At the back of a servo motor, this shield carries the rear bearing, the encoder's plate and cover; stations count from its joint with the housing, a cross 131 mm over all with 84 mm arms round a 131 mm barrel, which has a 122 H7 bore and four M5 threads on a 137 mm circle, one 59° up on the right from behind. The 20 x 47 x 14 bearing begins 14 mm before the joint, takes 270 N, must slide 0.14 mm as the motor warms to about 100 °C, and has a wave washer behind it, 2.2 mm high as fitted; an 18 mm shaft passes on. The plate lies 11 mm behind the joint on two M3 screws on a 69 mm circle, the right one 15° low, with moving screw heads 2.4 mm high in front of its middle; the cover has an 80 mm bore and four M4 screws in a 71 mm square, everything must keep out coolant, and 20,000 are made yearly.

An A380 die casting gives the hub, ribs and screw bosses in one piece; the lathe then cuts the joint, spigot, bores, cover seat and pads.

The pocket is 47 H7, so the outer ring can slide. Its floor lies 2.2 mm behind the joint, which sets the wave washer's height. The hub reaches 2 mm past the bearing's front face.

Behind, a ring of 79.6 mm diameter, 3 mm high, centres the cover. Two 8 mm pads stand 1 mm above it, so the plate touches nothing else. Inside the ring a well 4 mm deep leaves 2.6 mm in front of the moving screw heads.

The M4 threads are blind and end in bosses on the inside, so water cannot follow the screws. The spigot has a groove of 118.8 mm root, which squeezes a 2 mm O-ring by 20%. The outline is a cross with arms 84 mm wide, cored from the front beside the spigot to keep the walls thin.

The model, in CadQuery:

```python
"""Rear shield. Z = 0 is its joint with the housing; Z runs to the rear, with Y up.

REAR_AT, REAR_BEARING_AT and PLATE_AT count from the face of the motor's front flange, 181 mm before the joint.
"""

import math
import cadquery as cq

FRAME = 131
FLANGE_T = 14
TIE_CIRCLE, TIE_ANGLE = 137, 59  # the frame screws
TIE_HOLE = 5.5
STOCK = 0.6  # on faces that are machined
DRAFT_OUT, DRAFT_IN = 1.5, 2.5
WEB = 4
RIB_W = 3.5
LEAD_IN = 0.5
HOUSING_L = 167
ARM_W = 84  # the section is a cross
NOTCH_R = FRAME / 2  # clears the head of an M8 mounting bolt
SPIGOT_D, SPIGOT_L, SPIGOT_WALL, SPIGOT_PLAY = 122, 6, 4, 0.04
ORING_ROOT, ORING_SLOT = 118.8, 2.65
REAR_AT = FLANGE_T + HOUSING_L
REAR_BEARING, REAR_BEARING_AT = (20, 47, 14, 28.6), 167
HUB_WALL = 4.5
REAR_HUB_LEAD = 2
POCKET_PLAY = 0.02  # bearing pockets H7
WAVE_H = 2.2
PASS_D = 18
REAR_T = 7
SEAT_D, SEAT_BORE, SEAT_H = 79.6, 60, 3  # centres the cover
WING_PAD_D, WING_PAD_H = 8, 1  # two pads on the seat hold the encoder plate clear of it
WING_ANGLE = -15  # of the pads: it puts the encoder's read head in line with a tooth of phase U
WELL_DEPTH = 4  # inside the seat: the heads of the plate's screws float with the shaft
COVER_PITCH = 71
COVER_THREAD, COVER_DRILL, COVER_TAPPED, COVER_DRILLED = 4, 3.3, 7.5, 9.7
WING_PITCH = 69
PLATE_AT = REAR_AT + REAR_T + SEAT_H + WING_PAD_H


def tan(degrees):
    return math.tan(math.radians(degrees))


def turned(point, degrees):
    """A point (x, y, ...) turned about the origin."""
    c, s = math.cos(math.radians(degrees)), math.sin(math.radians(degrees))
    return (point[0] * c - point[1] * s, point[0] * s + point[1] * c, *point[2:])


def around(circle, count, start=0):
    return [turned((circle / 2, 0), start + 360 * k / count) for k in range(count)]


def square(pitch):
    return [(x * pitch / 2, y * pitch / 2) for x, y in ((1, 1), (-1, 1), (-1, -1), (1, -1))]


def corner_arcs(corners):
    """For each corner (x, y) or (x, y, radius) of a closed outline: the corner, or the start, middle and end of its rounding."""
    for before, corner, after in zip(corners[-1:] + corners[:-1], corners, corners[1:] + corners[:1]):
        tip = cq.Vector(*corner[:2])
        if len(corner) == 2:
            yield [tip]
            continue
        a, b = (cq.Vector(*before[:2]) - tip).normalized(), (cq.Vector(*after[:2]) - tip).normalized()
        half, radius = math.acos(a.dot(b)) / 2, corner[2]
        yield [tip + a * (radius / math.tan(half)), tip + (a + b).normalized() * (radius * (1 / math.sin(half) - 1)),
               tip + b * (radius / math.tan(half))]


def outline(corners, plane="XY", origin=(0, 0, 0)):
    """A closed wire through corners (x, y), or (x, y, radius) where a corner is rounded."""
    arcs = list(corner_arcs(corners))
    start = arcs[-1][-1]
    wire = cq.Workplane(plane, origin=origin).moveTo(start.x, start.y)
    for arc in arcs:
        wire = wire.lineTo(arc[0].x, arc[0].y)
        if len(arc) == 3:
            wire = wire.threePointArc((arc[1].x, arc[1].y), (arc[2].x, arc[2].y))
    return wire.close()


def section(corners):
    """Half a section through the axis, from corners (radius, z)."""
    return outline(corners, "XZ")


def tapped_hole(thread, drill, tapped, drilled):
    """A blind tapped hole that runs from the origin toward -Z and ends in the drill's point."""
    return section([(0, 0), (thread / 2, 0), (thread / 2, -tapped), (drill / 2, -tapped), (drill / 2, -drilled),
                    (0, -drilled - drill / 2 * tan(20))]).revolve(360, (0, 0, 0), (0, 1, 0))


TIES = around(TIE_CIRCLE, 4, TIE_ANGLE)
WINGS = around(WING_PITCH, 2, WING_ANGLE)


def spigot_cut(face, way, hub):
    """What the lathe takes off a shield's joint face at z = face; the spigot points along way."""
    r, land = (SPIGOT_D - SPIGOT_PLAY) / 2, (SPIGOT_L - ORING_SLOT) / 2
    path = [(FRAME, 0), (r, 0), (r, land), (ORING_ROOT / 2, land), (ORING_ROOT / 2, land + ORING_SLOT), (r, land + ORING_SLOT),
            (r, SPIGOT_L - LEAD_IN), (r - LEAD_IN, SPIGOT_L), (hub, SPIGOT_L), (hub, SPIGOT_L + 2), (FRAME, SPIGOT_L + 2)]
    return section([(x, face + way * z) for x, z in path]).revolve(360, (0, 0, 0), (0, 1, 0))


def arm_pockets():
    """Corners of the pockets that core a shield out beside its spigot, under the arms of the housing; the short ones end at a frame screw."""
    wall, ring, start, pockets = FRAME / 2 - 2.5, SPIGOT_D / 2 + 1.2, 13, []
    for way, end in ((1, ARM_W / 2 - 3.5), (-1, ARM_W / 2 - 13.5)):
        stations = [end + (start - end) * k / 3 for k in range(4)]
        inner = [(math.sqrt(ring**2 - y**2), way * y, r) for y, r in zip(stations, (1.2, ring / 2, ring / 2, 0.9))]
        corners = [(wall, way * start, 0.9), (wall, way * end, 1.5), *inner][::way]
        pockets += [[turned(corner, 90 * k) for corner in corners] for k in range(4)]
    return pockets


def notch(radius):
    """The barrel that shows between two arms of the cross, in the first quarter."""
    root = math.sqrt(NOTCH_R**2 - (ARM_W / 2) ** 2)
    crest = NOTCH_R**2 / (root + ARM_W / 2)
    return [(root, ARM_W / 2, radius), (crest, crest, 0.8 * NOTCH_R), (ARM_W / 2, root, radius)]


def all_quarters(quarter):
    half = quarter + [(-x, y, r) for x, y, r in quarter[::-1]]
    return half + [(-x, -y, r) for x, y, r in half]


REAR_HUB_END = REAR_BEARING_AT - REAR_AT - REAR_HUB_LEAD
REAR_FLOOR = REAR_BEARING_AT - REAR_AT + REAR_BEARING[2] + WAVE_H


def rear_shield_casting():
    rim, seat, back, web = SPIGOT_D / 2 - SPIGOT_WALL, REAR_BEARING[1] / 2, REAR_T + STOCK, REAR_T - WEB
    ring_end, top, bore, well = -SPIGOT_L - STOCK, REAR_T + SEAT_H, PASS_D / 2 + 1, REAR_T + SEAT_H - WELL_DEPTH
    cross = all_quarters([(FRAME / 2, ARM_W / 2, 1.5), *notch(1.5), (ARM_W / 2, FRAME / 2, 1.5)])
    casting = outline(cross, origin=(0, 0, -STOCK)).extrude(back + STOCK, taper=DRAFT_OUT)
    casting = casting.cut(cq.Workplane("XY").circle(rim + 2).extrude(2 * REAR_T, both=True))
    casting = casting.union(section([
        (bore - 0.3, well), (SEAT_BORE / 2 - 0.4, well, 0.8), (SEAT_BORE / 2, top), (SEAT_D / 2 + 0.4, top),  # encoder seat
        (SEAT_D / 2 + 0.7, back), (SPIGOT_D / 2 + 0.7, back), (SPIGOT_D / 2 + 0.7, -STOCK), (SPIGOT_D / 2 + 0.4, ring_end),
        (rim, ring_end), (rim - 0.7, web, 2),  # spigot
        (seat + HUB_WALL + 0.9, web, 2), (seat + HUB_WALL, REAR_HUB_END, 1), (seat - 0.25, REAR_HUB_END),  # hub
        (seat - 1, REAR_FLOOR - STOCK, 0.8), (bore - 0.8, REAR_FLOOR - STOCK)]).revolve(360, (0, 0, 0), (0, 1, 0)))
    casting = casting.union(
        cq.Workplane("XY", origin=(0, 0, top)).pushPoints(WINGS).circle(WING_PAD_D / 2)
        .extrude(WING_PAD_H + STOCK, taper=2 * DRAFT_IN))
    casting = casting.union(  # ribs from hub to spigot
        cq.Workplane("XY", origin=(0, 0, web)).polarArray((seat + rim) / 2 + 2, 45, 360, 4).rect(rim - seat, RIB_W)
        .extrude(-REAR_T, taper=DRAFT_IN))
    for pocket in arm_pockets():
        casting = casting.cut(outline(pocket, origin=(0, 0, -STOCK)).extrude(web + STOCK, taper=DRAFT_IN))
    casting = casting.cut(  # cored for the drills
        cq.Workplane("XY", origin=(0, 0, back)).pushPoints(TIES).circle(TIE_HOLE / 2 - 0.25)
        .extrude(-back - STOCK, taper=DRAFT_IN))
    return casting.union(  # bosses for the cover's screws
        cq.Workplane("XY", origin=(0, 0, web)).pushPoints(square(COVER_PITCH)).circle(COVER_THREAD + 0.5)
        .extrude(-web - SPIGOT_L + 0.5, taper=DRAFT_IN))


def rear_bore():
    """The rear shield's pocket H7, from the front: the outer ring slides in it, with the wave washer behind."""
    seat = (REAR_BEARING[1] + POCKET_PLAY) / 2
    return [(seat + LEAD_IN, REAR_HUB_END), (seat, REAR_HUB_END + LEAD_IN), (seat, REAR_FLOOR), (PASS_D / 2 + 1, REAR_FLOOR),
            (PASS_D / 2 + 1, REAR_T + 1)]


top, pads = REAR_T + SEAT_H, PLATE_AT - REAR_AT
shield = (
    rear_shield_casting()
    .cut(spigot_cut(0, -1, SPIGOT_D / 2 - SPIGOT_WALL - 0.5))
    .cut(section([(0, REAR_HUB_END), *rear_bore(), (0, REAR_T + 1)]).revolve(360, (0, 0, 0), (0, 1, 0)))
    .cut(section([(FRAME, REAR_T), (SEAT_D / 2, REAR_T), (SEAT_D / 2, top - LEAD_IN), (SEAT_D / 2 - 2 * LEAD_IN, top + LEAD_IN),
                  (FRAME, top + LEAD_IN)]).revolve(360, (0, 0, 0), (0, 1, 0)))
    .cut(cq.Workplane("XY", origin=(0, 0, pads)).circle(FRAME).extrude(2 * STOCK))
    .cut(cq.Workplane("XY").pushPoints(TIES).circle(TIE_HOLE / 2).extrude(REAR_T))
    .cut(cq.Workplane("XY").pushPoints(WINGS).circle(3 / 2).extrude(pads))
)
cover_hole = tapped_hole(COVER_THREAD, COVER_DRILL, COVER_TAPPED, COVER_DRILLED)
for x, y in square(COVER_PITCH):
    shield = shield.cut(cover_hole.translate((x, y, REAR_T)))

result = shield
```
